- Floating outer skin of a robotic mower; its movement tells of a bump or a lift.
- Datum: ground under the rear axle; x left, y rearward, z up, in mm.
- Posts: four, at (±114, −456) and (±173, 74). Rubber columns 15.2 across, with steel inside up to z 224. Each head has an 11 mm neck from z 248 to 250.5.
- Float: 10 back, 6 ahead, 3 sideways, 8 up; the posts end it.
- Wheels: 248 across, x ±194 to ±239, y 0.
- Nose: a camera, up to 90 wide, z 205 to 257, looks out; a charging tongue, 50 wide, enters at z 162 to 174.
- Hood on top, fixed at (±146, −424), (±175, −250), (±118, 97). Bumper below the nose at (±56, −530), (±167, −516), (±248, −432).
- Side trims: one on each flank, held from inside by three 2.9 mm screws along x, at (y, z) (−281, 219), (−217, 247), (−142, 255).
- Casters: they swivel about (±158, −381); wheels 100 across, trail 26.
- Tail frame: fixed to the chassis under the skin's rear edge; top at z 216, back to y 167.
- Whole mower within 800 × 600 × 400.
- Blow: 14.7 kg at 0.57 m/s, 2.4 J.
- Sun and frost. 5,000 a year.

The skin takes the bumps at the nose and the flanks, so it is moulded in PP, which gives and recovers, with a 3.5 mm wall. Plain PP turns brittle in frost and cracks under the sun, so the grade must be an impact copolymer with UV stabiliser. It measures about 706 × 541 mm.

A bell hangs round each post, 21.2 × 31.2 mm inside. That is the 15.2 mm column plus the float, 3 + 3 mm across and 10 + 6 mm along. The bells reach down to z 218.5, so at the end of the float they meet the rubber where there is steel behind it. The roof of each bell is 2.5 mm thick, to fit the neck, and its hole has a lead-in through which the rubber head is drawn.

The hem lies at z 61 along the flanks, and at z 95 to 107 over the bumper. At the wheels it rises in an arch to z 217, and it runs on at about that height to the tail, over the fixed frame. That frame reaches back to y 167 and the skin's edge only to y 162, so a low obstacle behind meets the frame first. The skin can't tell of that bump; the current of the wheel motors must. The nose is open for camera and tongue, 94 mm wide at its lower edge. The deck is open in the middle, under the hood.

Six bosses with cored holes take the bumper's screws. The flanks' holes for the side trims run across the draw, so two slides form them.

The part in CadQuery (millimetres):

```python
"""Lower shell."""

import math
import cadquery as cq

SHELL_BUMP = (-6, 10)
SHELL_SWAY = 3
SIDES = (1, -1)
DRAFT = 1
SHELL_WALL = 3.5
SKIRT_Z = 61
DECK_Z, DECK_RISE = 280, 0.055  # the shell's top, under the hood: height above the ground at y 0, and slope
SHELL_ROWS = [
    [(0, -546), (0, -544, 107), (0, -529, 117), (0, -522, 183), (0, -508, 208), (0, -505, 242), (0, -498)],
    [(70, -544), (70, -542, 107), (68, -526, 117), (66, -518, 182), (64, -505, 207), (63, -502, 241), (61, -495)],
    [(135, -538), (134, -536, 107), (131, -520, 118), (127, -509, 178), (121, -494, 200), (118, -491, 230), (110, -482)],
    [(191, -524), (190, -522, 110), (182, -505, 120), (174, -492, 173), (163, -477, 190), (160, -473, 208), (136, -463)],
    [(233, -498), (231, -496, 112), (217, -482, 122), (205, -468, 169), (188, -457, 181), (184, -454, 195), (150, -444)],
    [(255, -466), (253, -465, 112), (237, -454, 122), (222, -443, 167), (202, -436, 177), (198, -433, 192), (160, -423)],
    [(264, -422), (262, -422, 112), (245, -416, 123), (230, -410, 165), (209, -404, 174), (204, -403, 191), (171, -395)],
    [(267, -372), (265, -372, 112), (248, -368, 124), (233, -366, 164), (212, -364, 172), (206, -364, 191), (180, -360)],
    [(268, -324), (266, -322, 112), (250, -317, 125), (235, -326, 164), (213, -329, 171), (203, -329, 191), (186, -329)],
    [(269, -292), (266, -292, 112), (200, -287, 150), (199, -291, 162), (198, -294, 174), (196, -294, 194), (189, -294)],
    [(270, -242), (266, -242, 114), (198, -242, 151), (189, -242)],
    [(271, -187), (265, -187, 117), (198, -188, 153), (189, -188)],
    [(271, -155), (263, -155, 128), (197, -166, 165), (189, -166)],
    [(271, -128), (261, -131, 155), (194, -143, 199), (189, -143)],
    [(271, -106), (257, -109, 192), (192, -120, 231), (188, -120)],
    [(271, -83), (253, -85, 222), (192, -99, 247), (184, -99)],
    [(270, -55), (250, -56, 240), (200, -67, 261), (178, -67)],
    [(269, -23), (248, -23, 248), (210, -32, 270), (180, -32)],
    [(267, 15), (246, 15, 248), (213, 10, 275), (183, 10)],
    [(266, 62), (246, 60, 248), (212, 55, 276), (183, 50)],
    [(256, 106), (238, 98, 248), (205, 88, 276), (177, 77)],
    [(218, 132), (207, 125, 248), (184, 112, 276), (162, 93)],
    [(164, 154), (160, 148, 248), (145, 133, 276), (130, 104)],
    [(81, 165), (80, 159, 248), (75, 143, 276), (68, 112)],
    [(0, 167), (0, 161, 248), (0, 145, 276), (0, 114)],
]
SHELL_BLENDS = (0, 4, 4, 6, 3, 2, 0)  # how far each crease is rounded
ARCH = [(-600, SKIRT_Z), (-87, SKIRT_Z, 12), (-54, 176, 65), (-6, 217, 65), (220, 219)]  # the lower edge: y, z, radius
NOSE_GAP = [(-76, 300), (-72, 226, 10), (-59, 214, 10), (-47, 147, 13), (47, 147, 13), (59, 214, 10), (72, 226, 10), (76, 300)]  # x, z, radius
NOSE_LIP = ((-512, 142), (-490, 256))  # y and z of the rear edge of the lip round that opening
DECK_GAP = [(0, -560), (60, -560), (60, -484, 4), (84, -468, 20), (118, -420, 20), (140, -330, 60), (150, -150, 40), (172, -80, 30), (172, 40, 15), (135, 84, 20), (0, 84)]
TRIM_SCREWS = [(-281, 219), (-217, 247), (-142, 255)]  # y, z
BUMPER_END = [(-363.5, 40), (-366, 75), (-378, 106, 12), (-600, 106)]  # y, z, radius
BUMPER_STEP = [(-216, 130), (-216, 106.5), (-203, 94, 6), (203, 94, 6), (216, 106.5), (216, 130)]  # x, z, radius
BUMPER_DECK = 91
BUMPER_SCREWS = [(56, -530), (167, -516), (248, -432)]
SEAM = 0.6
HOOD_SCREWS = [(146, -424), (175, -250), (118, 97)]  # a driver reaches them past the chassis
SHELL_CLEATS, CLEAT_Z = [(89, -513, 5), (204, -468, 0)], 122  # ribs inside the nose: x, y, and the way they face
SHELL_STRIP = ((210, -381), (210, -330), 150)  # a rib beside each caster: its ends and its lower edge
POSTS = [(114, -456, 35), (173, 74, 90)]  # x, y; the third value isn't used here
SOCKET_Z, BELL_Z = 248, 218.5  # where a post's head snaps in, and the mouth of the bell round the post
PILOT = 3.1
CLEAR = 4.4
BOSS = 7.6
SMALL_CLEAR = 3.3
STEM_R = 7.6
STEM_NECK = 11
SOCKET_WALL = 2.5


def lean(height, degrees=DRAFT):
    return abs(height) * math.tan(math.radians(degrees))


def both(points):
    """The places on the left and their mirror images."""
    return [(s * p[0], *p[1:]) for p in points for s in SIDES]


def whole(half):
    """A symmetric outline from the corners of its left half; ends on the centre line drop out."""
    half = [p for p in half if p[0]]
    return half + [(-p[0], *p[1:]) for p in reversed(half)]


def oblong(x0, x1, y0, y1, r=0):
    return [(x0, y0, r), (x1, y0, r), (x1, y1, r), (x0, y1, r)]


def outline(corners, grow=0.0, z=0.0, on="XY"):
    """A closed wire through corners (x, y, radius), moved outward by grow."""
    spots = [cq.Vector(c[0], c[1]) for c in corners]
    hand = math.copysign(1, sum(a.cross(b).z for a, b in zip(spots, spots[1:] + spots[:1])))
    runs = []
    for k, spot in enumerate(spots):
        before, after = (spot - spots[k - 1]).normalized(), (spots[(k + 1) % len(spots)] - spot).normalized()
        turn = math.atan2(before.cross(after).z, before.dot(after))
        spot = spot + cq.Vector(before.y + after.y, -before.x - after.x) * (hand * grow / (1 + before.dot(after)))
        radius = corners[k][2] if len(corners[k]) > 2 else 0
        if radius:
            radius = max(radius + grow * hand * math.copysign(1, turn), 0.3)
            back = radius * math.tan(abs(turn) / 2)
            runs.append([spot - before * back, spot + (after - before).normalized() * (radius / math.cos(turn / 2) - radius), spot + after * back])
        else:
            runs.append([spot])
    here = runs[0][0]
    sketch = cq.Workplane(on).workplane(offset=z).moveTo(here.x, here.y)
    for run in runs:
        if (run[0] - here).Length > 1e-6:
            sketch = sketch.lineTo(run[0].x, run[0].y)
        if len(run) > 1:
            sketch = sketch.threePointArc(run[1], run[2])
        here = run[-1]
    return sketch.close()


def tapered(corners, *levels):
    """A solid through that outline at levels (height, grow)."""
    return cq.Workplane(obj=cq.Solid.makeLoft([outline(corners, grow, z).val() for z, grow in levels], True))


def slab(corners, z0, z1, grow=0.0, on="XY"):
    return outline(corners, grow, z0, on).extrude(z1 - z0)


def drafted(corners, root, tip, grow=0.0, degrees=DRAFT):
    """The outline at height root, narrowing toward height tip."""
    return tapered(corners, (root, grow), (tip, grow - lean(tip - root, degrees)))


def block(x0, x1, y0, y1, z0, z1):
    return cq.Workplane().box(abs(x1 - x0), abs(y1 - y0), abs(z1 - z0), centered=False).translate((min(x0, x1), min(y0, y1), min(z0, z1)))


def turned(profile, x=0.0, y=0.0):
    """A solid of revolution about z through (x, y); profile: corners (radius, z, rounding)."""
    return outline(profile, on="XZ").revolve(360, (0, 0), (0, 1)).translate((x, y, 0))


def rod(d, z0, z1, x=0.0, y=0.0, on="XY"):
    return cq.Workplane(on).workplane(offset=min(z0, z1)).moveTo(x, y).circle(d / 2).extrude(abs(z1 - z0))


def peg(d, root, tip, x=0.0, y=0.0, degrees=DRAFT):
    """A drafted boss or core pin, d across at its tip."""
    return turned([(0, root), (d / 2 + lean(tip - root, degrees), root), (d / 2, tip), (0, tip)], x, y)


def rib(a, b, root, tip, thick=1.8):
    """A drafted rib from a to b, thick at its free edge."""
    across = cq.Vector(a[1] - b[1], b[0] - a[0]).normalized() * (thick / 2)
    corners = [(p[0] + s * across.x, p[1] + s * across.y) for p, s in ((a, 1), (a, -1), (b, -1), (b, 1))]
    return tapered(corners, (root, lean(tip - root, 0.6)), (tip, 0))


def together(parts):
    """Several parts on one stack."""
    return cq.Workplane().newObject([part.val() for part in parts])


SIDE_VIEW = "YZ"  # sketches in y and z, heights along x
FRONT_VIEW = "XZ"  # sketches in x and z, heights along -y


def glide(knots, rows, t):
    """The row at t, on smooth curves through the given rows that never overshoot them."""
    k = max(0, min(sum(t >= knot for knot in knots) - 1, len(knots) - 2))

    def slope(i, j):
        spans = [(knots[n + 1] - knots[n], (rows[n + 1][j] - rows[n][j]) / (knots[n + 1] - knots[n])) for n in (i - 1, i) if 0 <= n < len(knots) - 1]
        (h, p), (g, q) = spans[0], spans[-1]
        return 3 * (h + g) / ((2 * g + h) / p + (g + 2 * h) / q) if p * q > 0 else 0

    h = knots[k + 1] - knots[k]
    u = (t - knots[k]) / h
    return [(1 + 2 * u) * (1 - u) ** 2 * a + u * (1 - u) ** 2 * h * slope(k, j) + u * u * (3 - 2 * u) * b + u * u * (u - 1) * h * slope(k + 1, j) for j, (a, b) in enumerate(zip(rows[k], rows[k + 1]))]


def mirrored(row):
    return [cq.Vector(-p.x, p.y, p.z) for p in row]


def stations(rows, between):
    """Rows of points, filled in with further rows, and how far along each lies. The round trip meets its mirror image smoothly."""
    rows = [[cq.Vector(p) for p in row] for row in rows]
    rows = [mirrored(rows[1]), *rows, mirrored(rows[-2])]
    knots = [0.0]
    for a, b in zip(rows, rows[1:]):
        knots.append(knots[-1] + sum((q - p).Length for p, q in zip(a, b)) / len(a))
    own = knots[1:-1]
    runs = [a + (b - a) * k / between for a, b in zip(own, own[1:]) for k in range(between)] + own[-1:]
    coordinates = [[c for p in row for c in p.toTuple()] for row in rows]
    flat = [glide(knots, coordinates, t) for t in runs]
    return runs, [[cq.Vector(*row[k:k + 3]) for k in range(0, len(row), 3)] for row in flat]


def sunk(net, wall):
    """The net of points a wall's thickness further in, mitred at its creases."""
    wide = [mirrored(net[1]), *net, mirrored(net[-2])]
    inner = []
    for before, row, after in zip(wide, net, wide[2:]):
        inner.append([])
        for k, p in enumerate(row):
            along = (after[k] - p).normalized() + (p - before[k]).normalized()
            normals = [along.cross(row[n + 1] - row[n]).normalized() for n in (k - 1, k) if 0 <= n < len(row) - 1]
            inner[-1].append(p - (normals[0] + normals[-1]) * (wall / (1 + normals[0].dot(normals[-1]))))
    return inner


def sculpted(runs, net, blends):
    """The solid inside a net of stations and its mirror image, with flat ends. blends: how far each crease is rounded, 0 where the wall runs on smoothly."""
    rings, cuts = [], [0]
    for k, blend in enumerate(blends):
        if not blend:
            rings.append([row[k] for row in net])
            continue
        arcs = []
        for row in net:
            back, on = row[k - 1] - row[k], row[k + 1] - row[k]
            size = 1 / (blend ** -4 + (0.42 * back.Length) ** -4 + (0.42 * on.Length) ** -4) ** 0.25
            back, on = back.normalized() * size, on.normalized() * size
            arcs.append((row[k] + back, row[k] + (back + on) * 0.25, row[k] + on))
        cuts += [len(rings), len(rings) + 2]
        rings += zip(*arcs)
    cuts.append(len(rings) - 1)
    faces, ends = [], []
    for s in SIDES:
        curves = []
        for ring in rings:
            tangents = [cq.Vector(s * ring[1].x / (runs[1] - runs[0]), 0, 0), cq.Vector(-s * ring[-2].x / (runs[-1] - runs[-2]), 0, 0)]
            curves.append(cq.Edge.makeSpline([cq.Vector(s * p.x, p.y, p.z) for p in ring], tangents=tangents, parameters=runs, scale=False))
        for a, b in zip(cuts, cuts[1:]):
            if b - a == 1:
                faces.append(cq.Face.makeRuledSurface(curves[a], curves[b]))
            else:
                faces.append(cq.Solid.makeLoft([cq.Wire.assembleEdges([c]) for c in curves[a:b + 1]]).Faces()[0])
        ends.append((curves[0], curves[-1]))
    faces += [cq.Face.makeFromWires(cq.Wire.assembleEdges(list(pair))) for pair in zip(*ends)]
    return cq.Workplane(obj=cq.Solid.makeSolid(cq.Shell.makeShell(faces)).fix())


def pilot(d, mouth, end, x=0.0, y=0.0):
    """The cored hole for a thread-forming screw, d across at its mouth."""
    return peg(d - 2 * lean(end - mouth, 0.6), mouth, end, x, y, 0.6)


def deck_z(y):
    return DECK_Z + DECK_RISE * y


def shell_net():
    rows = []
    for hem, *creases, edge in SHELL_ROWS:
        foot, edge = cq.Vector(*creases[-1]), cq.Vector(*edge, deck_z(edge[1]))
        rows.append([(*hem, SKIRT_Z - 6), *creases, *(foot + (edge - foot) * (k / 4) for k in (1, 2, 3) if len(creases) == 2), edge])
    return stations(rows, 2)


def shell_body(wall=0.0):
    runs, net = shell_net()
    net = sunk(net, wall)
    for row in net:
        row[0] = row[0] + (row[1] - row[0]) * ((SKIRT_Z - 6 - wall - row[0].z) / (row[1].z - row[0].z))
        row[-1] = cq.Vector(row[-1].x, row[-1].y, deck_z(row[-1].y) - wall)
        for k in (4, 3, 2):
            if row[k + 1].z > row[k + 2].z - 0.4:
                row[k + 1] = cq.Vector(row[k + 1].x, row[k + 1].y, row[k + 2].z - 0.4)
    return sculpted(runs, net, SHELL_BLENDS)


def trim_seats(room):
    """The flats inside the left panel that the trim's screws bear on."""
    seats = []
    for y, z in TRIM_SCREWS:
        line = cq.Edge.makeLine(cq.Vector(0, y, z + 6), cq.Vector(400, y, z + 6))
        seats.append((round(max(v.X for v in line.intersect(room.val()).Vertices()), 1), y, z))
    return seats


def under(edge):
    """All that lies below an edge drawn in the side view."""
    return slab([*edge, (edge[-1][0], 0), (edge[0][0], 0)], -400, 400, on=SIDE_VIEW)


def hem(*levels):
    """The solid inside the front of the shell's hem, through levels (z, inset)."""
    runs, net = shell_net()
    count = sum(row[0].y < -300 for row in net)
    line = [row[0] for row in net[:count + 1]]
    line = mirrored(line[:0:-1]) + line
    inward = [cq.Vector(a.y - b.y, b.x - a.x).normalized() for a, b in zip(line, line[2:])]
    along = [runs[0] - t for t in runs[count - 1:0:-1]] + [t - runs[0] for t in runs[:count]]
    wires = []
    for z, inset in levels:
        points = [cq.Vector(p.x, p.y, z) + way * inset for p, way in zip(line[1:], inward)]
        wires.append(cq.Wire.assembleEdges([cq.Edge.makeSpline(points, parameters=along), cq.Edge.makeLine(points[-1], points[0])]))
    return cq.Workplane(obj=cq.Solid.makeLoft(wires, True))


def bumper_room(grow):
    """Where the bumper takes the place of the skirt."""
    return slab([*BUMPER_END, (-600, 40)], -400, 400, grow, SIDE_VIEW).cut(slab(BUMPER_STEP, 300, 620, -grow, FRONT_VIEW))


def nose_gap(grow):
    """The opening for the camera and the dock's tongue, as far back as its lip."""
    (y0, z0), (y1, z1) = NOSE_LIP
    ahead = slab([(-600, z0 - 20), (y0 - (y1 - y0) * 20 / (z1 - z0), z0 - 20), (y1 + (y1 - y0) * 60 / (z1 - z0), z1 + 60), (-600, z1 + 60)], -100, 100, on=SIDE_VIEW)
    return slab(NOSE_GAP, 450, 590, grow, FRONT_VIEW).intersect(ahead)


def deck_gap(grow=0.0, past=1.0):
    deck = cq.Plane((0, 0, DECK_Z), (1, 0, 0), (0, -DECK_RISE, 1))
    return slab(whole(DECK_GAP), 230, 420, grow).intersect(slab(oblong(-300, 300, -600, 200), -SHELL_WALL - past, 200, on=deck))


def bell(x, y):
    """The room round a post. Its wall meets the rubber over the steel inside, which ends the shell's float ahead, back and sideways."""
    return oblong(x - STEM_R - SHELL_SWAY, x + STEM_R + SHELL_SWAY, y - STEM_R - SHELL_BUMP[1], y + STEM_R - SHELL_BUMP[0], STEM_R + SHELL_SWAY - 0.4)


def shell_ribs():
    """The ribs that hang inside the left half of the nose."""
    cleat = rib((-7, 0), (7, 0), 185, CLEAT_Z, 1.3)
    for x in (-5.5, 0, 5.5):
        cleat = cleat.union(rib((x, 0), (x, -14), 185, CLEAT_Z + 1, 1.3))
    return [rib(*SHELL_STRIP[:2], 185, SHELL_STRIP[2], 2), *(cleat.rotate((0, 0, 0), (0, 0, 1), turn).translate((x, y, 0)) for x, y, turn in SHELL_CLEATS)]


def make_lower_shell():
    sockets, hood_screws, bumper_screws = both(POSTS), both(HOOD_SCREWS), both(BUMPER_SCREWS)
    room = shell_body(SHELL_WALL)
    cups = [tapered(bell(x, y), (BELL_Z, SOCKET_WALL), (300, SOCKET_WALL + lean(300 - BELL_Z, 0.6))) for x, y, _ in sockets]
    ribs = [part for left in shell_ribs() for part in (left, left.mirror("YZ"))]
    bosses = [peg(BOSS, 160, BUMPER_DECK, x, y, 0.6) for x, y in bumper_screws]
    seats = [peg(15, deck_z(y) + 2, deck_z(y) - SHELL_WALL - 0.5, x, y) for x, y in hood_screws]
    pads = [block(s * x, s * (x + 6), y - 5, y + 5, z - 5, z + 10) for x, y, z in trim_seats(room) for s in SIDES]
    lead_in = [(0, SOCKET_Z - 1), (STEM_NECK / 2 + 2, SOCKET_Z - 1), (STEM_NECK / 2, SOCKET_Z + 1), (STEM_NECK / 2, SOCKET_Z + 3), (0, SOCKET_Z + 3)]
    holes = [
        tapered(bell(x, y), (SOCKET_Z + SOCKET_WALL, -0.6), (300, 0.6))
        .union(together([drafted(bell(x, y), BELL_Z - 1, SOCKET_Z, degrees=0.6), turned(lead_in, x, y)]))
        for x, y, _ in sockets
    ]
    holes += [peg(10, 300, deck_z(y) - 1, x, y).union(rod(CLEAR, deck_z(y) - 5, 300, x, y)) for x, y in hood_screws]
    holes += [pilot(PILOT, BUMPER_DECK, BUMPER_DECK + 21, x, y) for x, y in bumper_screws]
    holes += [rod(SMALL_CLEAR, s * 180, s * 205, y, z, SIDE_VIEW) for y, z in TRIM_SCREWS for s in SIDES]
    room = room.cut(together([nose_gap(SHELL_WALL), *cups, *bosses, *seats, *pads, *ribs]))
    skirt_gap = bumper_room(SEAM).cut(hem((BUMPER_DECK - 5, 8), (130, 8)))
    return shell_body().cut(room).cut(together([under(ARCH), skirt_gap, nose_gap(0), deck_gap(), *holes]))


result = make_lower_shell()
```
